Each of a drone's two booms is a carbon tube of 40 mm in a streamlined casing; this is the casing's upper half, 80 a year. It meets the lower half at z = 186, where the half width is 19 at y = -685, 36 at -635, 53 at -400, 54 from -290 to 470, 49 at 800 and 40 at 955. At y = 955 it joins a tail cone whose top is at z = 251. Lift motors, 80 across, stand at y = -400 and 590 on plates 48 by 98, long side lengthwise; their tops reach z = 263. The wing and its fairing rest over the boom from y = -95 to 260, down to z = 204.4. The tube carries all flight loads; the casing sees sun, rain and about 550 Pa of air pressure. Plywood formers inside are cut to suit it.

The tube does the work, so the casing should be as light as handling allows. I form it from ASA sheet, which stands sun and rain, over a one-sided tool. At 80 a year such a tool pays, and a matched mould would not. The wall is 0.6.

The top runs at z = 245 by the front motor and about 251 by the rear one, so only their upper 18 and 12 stand in the wind. The sides lean in by 3° toward the top, which lets the shell off its tool. The nose closes to a point at y = -700, and the rear end stays open for the tail cone.

The router then cuts the openings. A well of 86 by 106 at each motor leaves 3 beside the turning bell and 4 at each end of the plate, so a motor lifts out with its plate.

Under the wing everything above z = 204.4 is cut away. Two strips, 18 high, remain there and keep the front and rear of the shell in line until it is bonded to the lower half.

CAD program (CadQuery, mm):

```python
"""Boom upper shell."""

import math
import cadquery as cq

SEAM = 0.08  # half of the epoxy line between two shells
LEAN = math.tan(math.radians(3))  # draft at the rim of a shell
BOOM = ((-700, 0, 186, 186), (-685, 19, 168, 202), (-635, 36, 150, 221), (-540, 48, 135, 237), (-400, 53, 130, 245), (-290, 54, 129, 250),
        (470, 54, 129, 250), (800, 49, 137, 252), (955, 40, 141, 251), (1080, 28, 145, 248), (1190, 9, 155, 238))
MID = 186
UPPER = 2.7
WALL = 0.6
BOOM_END = 954.8
BOOM_NOTCH = (-95, 260)  # where the wing lies in the booms
WING_Z = 205
FOOT_DROP = 0.6
ROTOR_YS = (-400, 590)
MOTOR_WELL = (86, 106, 34)
SEAT_Z = WING_Z - FOOT_DROP


def through(xs, ys, x):
    """The value at x on a smooth curve through the points, which never overshoots them."""
    rates = [(d - c) / (b - a) for a, b, c, d in zip(xs, xs[1:], ys, ys[1:])]
    slopes = [rates[0], *(2 * p * q / (p + q) if p * q > 0 else 0 for p, q in zip(rates, rates[1:])), rates[-1]]
    k = min(max(sum(a <= x for a in xs) - 1, 0), len(rates) - 1)
    h = xs[k + 1] - xs[k]
    t = (x - xs[k]) / h
    return (1 + 2 * t) * (1 - t) ** 2 * ys[k] + t * (1 - t) ** 2 * h * slopes[k] + t * t * (3 - 2 * t) * ys[k + 1] + t * t * (t - 1) * h * slopes[k + 1]


def station(rows, y, inset=0.0):
    """Place, half width, depth and height of a hull's section, inset under its skin."""
    nose = rows[0][0]
    roots = [math.sqrt(row[0] - nose) for row in rows]
    outlines = ([row[1] for row in rows], [MID - row[2] for row in rows], [row[3] - MID for row in rows])
    sizes, after = ([through(roots, line, math.sqrt(at - nose)) for line in outlines] for at in (y, y + 0.001))
    slopes = [(b - a) / 0.001 for a, b in zip(sizes, after)]
    shift = inset * math.sin(math.atan(sum(slopes) / 3)) * max(0, 1 - (y - nose) / 100)
    return (y + shift, *(r + s * shift - inset * math.hypot(1, s) for r, s in zip(sizes, slopes)))


def bow(width, rise, power, mid, seam=0.0, steps=24):
    """Half a rounded section as (x, z), from +x over the top."""
    points = []
    for k in range(steps + 1):
        c, s = math.cos(math.pi * k / steps), abs(math.sin(math.pi * k / steps))
        r = (abs(c) ** power + s ** power) ** (-1 / power)
        points.append(((width - LEAN * rise * r * s) * r * c, mid + seam * (1 - s) + rise * r * s))
    return points


def arch(rows, y, inset=0.0, seam=0.0):
    """Points over the upper half of a hull's section."""
    y, width, _, height = station(rows, y, inset)
    return [cq.Vector(x, y, z) for x, z in bow(width, height, UPPER, MID, seam)]


def stations(rows, end):
    """Places of the sections, close together at the nose."""
    nose, ys = rows[0][0], [rows[0][0] + 0.1]
    while ys[-1] < end - 45:
        ys.append(ys[-1] + min(0.6 + 0.3 * (ys[-1] - nose), 30))
    return [*ys, end]


def hull_skin(rows, end, inset):
    return cq.Face.makeSplineApprox([arch(rows, y, inset, SEAM) for y in stations(rows, end)], tol=0.01, minDeg=3, maxDeg=3)


def flat_face(edges):
    return cq.Face.makeFromWires(cq.Wire.assembleEdges(edges))


def half_shell(rows, end):
    """The upper half of a hull's skin, from its nose to an open end: an outer and an inner loft, closed along the rim."""
    skins = [hull_skin(rows, end, depth) for depth in (0, WALL)]
    edges = [sorted(skin.Edges(), key=lambda e: e.Length()) for skin in skins]
    tips = [cq.Edge.makeLine(e[0].startPoint(), e[0].endPoint()) for e in edges]
    outer, inner = edges[0][1], edges[1][1]
    ends = [
        cq.Edge.makeLine(outer.startPoint(), inner.startPoint()),
        cq.Edge.makeLine(outer.endPoint(), inner.endPoint()),
    ]
    caps = [flat_face([e[0], tip]) for e, tip in zip(edges, tips)]
    rim = flat_face([*edges[0][2:], *edges[1][2:], *tips, *ends])
    open_end = flat_face([outer, inner, *ends])
    return cq.Solid.makeSolid(cq.Shell.makeShell([*skins, *caps, rim, open_end])).fix()


def wing_notch():
    return cq.Workplane(origin=(-200, BOOM_NOTCH[0], SEAT_Z)).box(
        400, BOOM_NOTCH[1] - BOOM_NOTCH[0], 300 - SEAT_Z, centered=False
    )


def boom_openings():
    """Wells for the motors."""
    width, length, radius = MOTOR_WELL
    return (
        cq.Workplane("XY")
        .pushPoints([(0, y) for y in ROTOR_YS])
        .rect(width, length)
        .extrude(300)
        .edges("|Z")
        .fillet(radius)
    )


result = (
    cq.Workplane(obj=half_shell(BOOM, BOOM_END))
    .cut(boom_openings())
    .cut(wing_notch())
)
```
